In a robot vacuum, air and dust pass from a floating brush head to a pull-out dust container. This part joins the two. Distances run rearward from the end of the head's spout.

- The spout is 60 × 17 mm outside with 4 mm corners, and 0.3 mm smaller per side at its end.
- A fixed bulkhead lies from 10.8 to 13 mm. It has a notch 64.8 × 21 mm in line with the spout, open at the top until the wall of the robot's top frame, fitted later, closes it.
- The container's flat face, with a 54 × 11 mm inlet, lies at 15.7 mm when pushed home; its latch lets it back by 0.7 mm. It slides in and out rearward and must seal by itself.
- The spout's end moves 7.7 mm up, 1.7 down and about 2 forward. The head must still rest on the floor by its own weight.
- Suction is 2.7 kPa, with grit in the air.
- 50,000 are needed yearly.

The head has to move almost 8 mm with very little force, so the link is a soft EPDM bellows. Its single fold has a 1 mm wall, stands 7 mm out from the spout's outline and is 8.4 mm long, which leaves it clear of the bulkhead.

At the front a 3 mm sleeve, about 0.4 mm tight per side, is glued over the spout. At the back a 68 × 25 mm flange is glued to the bulkhead's rear face, beside and below the notch, so pulling the container out does not drag the boot along.

From the flange a lip flares outward at 40°. It ends at 16.6 mm. The container presses it by about 0.9 mm when pushed home, but by less than 0.2 mm once it has moved back against its latch. Along the bottom, where the face's draft sets it 0.15 mm farther back, the lip then barely touches. That is too little to seal: the lip must end 0.5 mm farther back, at 17.1 mm, which leaves it pressed by about 0.5 mm even there.

Compression moulding suits the shape: two slides form the outside, and the rubber stretches off the core. How much the fold lifts or loads the head is still to be tested.

The model, in build123d:

```python
"""Duct boot. Soft bellows, glued over the brush head's spout; its fold lets the head float, and its lip seals on the container. z points to the rear and y up; the spout's end lies at z = 39."""

import math
from build123d import *

DRAFT = 0.6
SPOUT_X, SPOUT_Z, Y_SPOUT = 30, (25, 42), -39
BOOT_WALL, BOOT_NECK, FOLD_OUT, FOLD_W = 1, 1.2, 7, 8.4  # neck and fold stand out so far from the spout
Y_BIN = -54.5
Y_BULKHEAD = -52
CUT = Mode.SUBTRACT


def outline(points, r=0):
    """A closed sketch through the points, its corners rounded by r."""
    area = sum(a[0] * b[1] - b[0] * a[1] for a, b in zip(points, [*points[1:], points[0]]))
    face = Face(Wire.make_polygon([(*p, 0) for p in (points if area > 0 else points[::-1])]))
    return face.fillet_2d(r, face.vertices()) if r else face


def rect(x0, x1, y0, y1, r=0):
    return outline([(x0, y0), (x1, y0), (x1, y1), (x0, y1)], r)


def taper(height, draft=DRAFT):
    return height * math.tan(math.radians(draft))


def slab(sketch, z0, z1, draft=DRAFT, on=Plane.XY):
    """The sketch at z0, carried to z1; its walls lean in by the draft on the way."""
    sketch = sketch.faces()[0]
    if not draft:
        return on.location * Pos(0, 0, z0) * Solid.extrude(sketch, (0, 0, z1 - z0))
    flip = Rot(180 if z1 < z0 else 0, 0, 0)
    face = (Face.make_rect(900, 900) & (flip * sketch)).faces()[0]  # on a plane that looks up
    solid = Solid.extrude_taper(face, (0, 0, abs(z1 - z0)), draft)
    assert solid.center().Z > 0 and solid.volume > 0
    return on.location * Pos(0, 0, z0) * flip * solid


def pad(sketches, z0, z1, draft=DRAFT, on=Plane.XY, mode=Mode.ADD):
    """Extrudes sketches from z0 to z1 with draft."""
    sketches = sketches if isinstance(sketches, list) else [sketches]
    add([slab(s, z0, z1, draft, on) for s in sketches], mode=mode)


def pocket(sketches, z0, z1, draft=DRAFT, on=Plane.XY):
    """Cuts sketches from their mouth at z0 to z1 with draft."""
    pad(sketches, z0, z1, draft, on, CUT)


def lip(ring, grown, t, z0, z1, flare):
    """A thin sealing lip that flares from ring(grown) at z0."""
    wide = grown + taper(z1 - z0, flare)
    add(slab(ring(wide), z1, z0, flare) - slab(ring(wide - t), z1, z0, flare))


def spout(grown=0.0):
    return rect(-SPOUT_X - grown, SPOUT_X + grown, SPOUT_Z[0] - grown, SPOUT_Z[1] + grown, 4 + grown)


def boot_fold(inset=0.0):
    """The fold of the bellows, just behind the spout's end."""
    z0 = -Y_SPOUT - BOOT_WALL
    solid = slab(spout(FOLD_OUT - inset), z0 + inset, z0 + FOLD_W - inset, 0)
    return solid.fillet(3 - inset, [edge for face in solid.faces().filter_by(Axis.Z) for edge in face.edges()])


with BuildPart() as part:
    pad(spout(BOOT_NECK), -Y_SPOUT - 3, -Y_BULKHEAD, 0)
    add(boot_fold())
    pad(spout(4), -Y_BULKHEAD, -Y_BULKHEAD + 1.2, 0)
    pocket(spout(-0.7), -Y_SPOUT - 3, -Y_SPOUT, 0)
    add(boot_fold(BOOT_WALL), mode=CUT)
    pocket(spout(BOOT_NECK - BOOT_WALL), -Y_SPOUT, -Y_BIN, 0)
    lip(spout, 4, 1.2, -Y_BULKHEAD + 1.2, -Y_BIN + 1.1, 40)

result = part.part
```
